Two stiffeners run under the thin base sheet of a tennis ball launcher, one on each side, and carry the seat of its turning head. We need 600 a year.

Measure along the machine from the stiffener's mid-length, rear positive, and sideways from the machine's centre line. All fixing points lie 62 mm from that line. M5 nuts in the base sit at -242, 0, 80, 156 and 242; the seat's M5 threads sit at -156 and -80, and it hangs underneath.

The seat reaches 71.5 mm from the centre line, and the base has an opening of 49.5 mm radius above it. Stay within 78 mm of the line; a nut under the base begins at 78.4 mm. The base's underside is 49.5 mm above the floor; keep 25 mm of ground clearance.

Each shot puts a pitching couple of 60 N m into the seat, shared by both sides. The machine's feet stand at -269 and 148. Expect wet clay.

The couple makes 60 / 0.417 = 144 N at the feet. At the seat's rear screw, 228 mm from the rear feet, that is 33 N m, or 16.4 N m for each rail. I use a stock angle, 25 by 20 by 3 mm, with its 20 mm leg hanging down; a flat bar of the same width and strength would weigh two thirds more. Its section modulus is about 300 mm³, which gives 55 MPa, well within 6063-T6, and the alloy needs no paint against wet clay.

The leg stands at the outside, from 73 to 76 mm off the centre line, so the seat fits between both legs. The flange ends at 51 mm, just clear of the base's opening.

The seven 5.5 mm holes are symmetrical about mid-length. One part therefore serves both sides, turned end for end. It is sawn to 504 mm and drilled in one jig, with no other work.

The model, in CadQuery:

```python
"""Base rail. A stock angle; the left rail is the right one, turned end for end.
Drawn upside down, with its leg up; x runs from the leg's outer face toward the machine's centre line, and z = 0 lies against the base."""

import cadquery as cq

clear = {2.5: 2.9, 3: 3.4, 4: 4.5, 5: 5.5, 6: 6.6, 8: 8.5}
rail_section = (25, 20, 3)
rail_x = 76
rail_l = 504
rail_line, rail_holes = 62, (-242, -156, -80, 0, 80, 156, 242)  # the second and third hole take the seat

width, depth, wall = rail_section
section = [(0, 0), (width, 0), (width, wall), (wall, wall), (wall, depth), (0, depth)]
rail = cq.Workplane("XZ").polyline(section).close().extrude(rail_l / 2, both=True)
rail = (
    rail.copyWorkplane(cq.Workplane("XY", origin=(0, 0, wall)))
    .pushPoints([(rail_x - rail_line, y) for y in rail_holes])
    .hole(clear[5])
)

result = rail
```
